- A trim band over the top of a toy robot's round helmet, from ear to ear. It hides the joint there and is the first thing a leaning child's hand meets.
- Datum: the helmet's centre; x sideways, y back, z up.
- Helmet: an ellipsoid, 28.8 mm in radius and 31 mm from centre to top, with 1.6 mm walls. Its halves meet in the plane y = 0. A hole of about 3 mm goes through the wall at the top.
- Ears: discs 17.6 mm across on each side, centred at y 0, z −1, fitted after the band.
- Load: 110 N straight down on the top.
- Stays on for the toy's life. 200,000 a year.

The band ends at z = 0, where the helmet is widest. It never wraps under, so it drops straight on and its mould opens without slides. ABS takes solvent cement and comes in any colour.

It is 1.5 mm thick and 15 mm wide at the ears, from 4.6 mm ahead of the helmet's joint to 10.4 mm behind it. The sides' draft narrows it to about 13.6 mm at the top. A 17.8 mm round in each end fits the ear with 0.1 mm of clearance.

A raised pad on top, about 12 × 15 mm, takes the leaning hand. Solid, it would be 3 mm thick in the middle and nearly 5 mm at its rear corners, so its top would sink and it would cool far more slowly than the 1.5 mm band. So it is cored from below up to z = 32, round the peg, which leaves a 2 mm top and 1.5 mm walls. The peg has a 1.4 mm hole up to the same height, which leaves it a 0.8 mm wall; solid, it would still make the top sink above it. Under 110 N the pad's walls press on the helmet with about 1.6 MPa, and the top, loaded all over the hollow, bends with a stress of about 9 MPa; both are little for ABS.

Under the pad a 3 mm peg goes through the helmet's hole and 0.6 mm beyond the wall. It places the band and gives the cement a second hold. Six shallow grooves are decoration; their upper walls overhang by about 0.2 mm and have to be eased for the mould.

The part in CadQuery (millimetres):

```python
"""Crown band."""

import cadquery as cq

WALL = 1.6
PLAY = 0.2
CEMENT = 0.06
HELMET_R = 28.8
HELMET_H = 31
EAR_Z = -1
EAR_D = 17.6
BAND_Y, BAND_T, CROWN = (-4.6, 10.4), 1.5, 34


def helmet(wall=0.0):
    return (
        cq.Workplane(cq.Plane(origin=(0, 0, 0), xDir=(0, 0, 1), normal=(-1, 0, 0)))
        .ellipseArc(HELMET_H - wall, HELMET_R - wall, 0, 180, startAtCurrent=False)
        .close()
        .revolve(360, (0, 0, 0), (1, 0, 0))
    )


def pad(height, inset=0.0):
    """The crown pad's outline, moved inward by inset and raised from z = 28 with a draft of 3 degrees."""
    pad_edge = cq.Sketch().rect(12 - 2 * inset, 15.6 - 2 * inset).vertices().fillet(2.2 - inset)
    return cq.Workplane("XY", origin=(0, 1.2, 28)).placeSketch(pad_edge).extrude(height, taper=3)


front, rear = BAND_Y
core_top = CROWN - 2  # the pad keeps a 2 mm top over its core

band = (
    cq.Workplane("XY", origin=(0, (front + rear) / 2, EAR_Z + 1))
    .rect(70, rear - front)
    .extrude(35 - (EAR_Z + 1), taper=1.2)
)
band = helmet(-BAND_T - CEMENT).intersect(band)

groove = cq.Workplane("XY", origin=(0, (front + 3.4 + rear - 2) / 2, 31)).box(0.7, rear - front - 5.4, 10)
groove_floor = helmet(-BAND_T + 0.3)
for a in (26, 32, 38):
    for side in (1, -1):
        band = band.cut(groove.rotate((0, 0, 0), (0, 1, 0), side * a).cut(groove_floor))

band = band.union(pad(CROWN - 28).faces(">Z").edges().fillet(0.8))
band = band.cut(helmet(-CEMENT))
band = band.cut(cq.Workplane("YZ", origin=(0, 0, EAR_Z)).circle((EAR_D + PLAY) / 2).extrude(35, both=True))
band = band.cut(pad(core_top - 28, BAND_T))  # core: leaves walls as thick as the band

peg_end = HELMET_H - WALL - 0.6
band = band.union(cq.Workplane("XY", origin=(0, 0, peg_end)).circle(3 / 2).extrude(core_top + 0.5 - peg_end))
# hollow, so that the top doesn't sink above the peg
band = band.cut(cq.Workplane("XY", origin=(0, 0, 28)).circle(1.4 / 2).extrude(core_top - 28, taper=0.5))

result = band
```
